Each toy bicycle stands on four of these wheels, 200,000 a year: two on the ends of a free axle and two on bent cranks that they turn with. All four seats are smooth 2 mm steel with a 0.3 mm chamfer, and on a crank only 9.5 mm of it is straight beyond the bend. The tyre is a bought rubber ring with a 22.4 mm bore and a 2.5 mm cord, to be stretched on and give a rolling diameter of 29 mm; a child pushes the wheel on with no more than 90 N, nothing else holds it, and the floor drags at the tyre with up to 12 mN m.

The hold on smooth wire decides this part. A round bore that is tight enough on the thinnest wire gets too tight on the thickest. A hexagon, 1.92 mm across, touches the wire only on six flats, and these give way as it goes in. It grips over the last 2.8 mm; before that it opens to 2.05 mm and only guides, which keeps the push within a hand's reach. Whether it also resists the 12 mN m is to be tested.

The hub is 6 mm across and long on one side, so the bore is 8.2 mm deep and fits the crank's straight end. The front stays closed and hides the wire.

The groove's floor is 24.1 mm across, so the ring is stretched by about 7 % and stays put. Behind a 1.5 mm web, cross ribs stiffen the wheel.

PP yields without cracking at the flats. Two slides in the mould form the groove.

CAD program (build123d, mm):

```python
"""Pulley wheel. The middle of its groove is z = 0, the hub points to -z."""

import math
from build123d import *

AXLE = 2
GUIDE = 2.05
PP_LAND = 2.8
LEAD_IN = 0.3
DRAFT = 1
SLOPE = math.tan(math.radians(DRAFT))
WALL = 1.5
RING_BORE, RING_CORD = 24, 2.5  # as stretched on its wheel
PULLEY_WHEEL_W, PULLEY_WHEEL_D, PULLEY_WHEEL_HUB, PULLEY_WHEEL_HUB_D = 3.6, 25.6, 7.5, 6
WHEEL_SEAT = PULLEY_WHEEL_W / 2 - 1.1
CRUSH_FLATS, CRUSH_BORE = 6, 1.92  # the flats of a wheel's bore give way to the smooth wire and grip it
UP = (Align.CENTER, Align.CENTER, Align.MIN)


def turned(profile, mode=Mode.ADD, at=(0, 0, 0)):
    """Revolves (radius, height) points about the upright through at."""
    with BuildSketch(Plane(at, x_dir=(1, 0, 0), z_dir=(0, -1, 0))) as section:
        Polygon(*profile, align=None)
    revolve(section.sketch, Axis(at, (0, 0, 1)), mode=mode)


def boss(d, root, tip, places=((0, 0),), mode=Mode.ADD):
    """Drafted round bosses or pockets from height root to tip, d across at the tip."""
    for x, y in places:
        turned([(0, root), (d / 2 + SLOPE * abs(tip - root), root), (d / 2, tip), (0, tip)], mode, (x, y, 0))


half = PULLEY_WHEEL_W / 2
with BuildPart() as wheel:
    Cylinder(PULLEY_WHEEL_D / 2, PULLEY_WHEEL_W)
    boss(RING_BORE - 3.4, -half, half - WALL, mode=Mode.SUBTRACT)
    with BuildSketch(Plane.XY.offset(half - WALL)):
        Rectangle(RING_BORE - 2, 1)
        Rectangle(1, RING_BORE - 2)
    extrude(amount=-1.5)
    boss(PULLEY_WHEEL_HUB_D, half - WALL, -PULLEY_WHEEL_HUB)
    with BuildSketch(Plane.XZ):
        with Locations(((RING_BORE + RING_CORD) / 2 + 0.04, 0)):
            Circle(RING_CORD / 2)
    revolve(axis=Axis.Z, mode=Mode.SUBTRACT)
    for across, end in ((CRUSH_BORE, WHEEL_SEAT), (GUIDE, WHEEL_SEAT - PP_LAND - LEAD_IN)):
        with BuildSketch(Plane.XY.offset(-PULLEY_WHEEL_HUB)):
            RegularPolygon(across / 2, CRUSH_FLATS, major_radius=False)
        extrude(amount=PULLEY_WHEEL_HUB + end, mode=Mode.SUBTRACT)
    with Locations((0, 0, -PULLEY_WHEEL_HUB)):
        Cone(GUIDE / 2 + LEAD_IN, AXLE / 2, LEAD_IN, align=UP, mode=Mode.SUBTRACT)

result = wheel.part
```
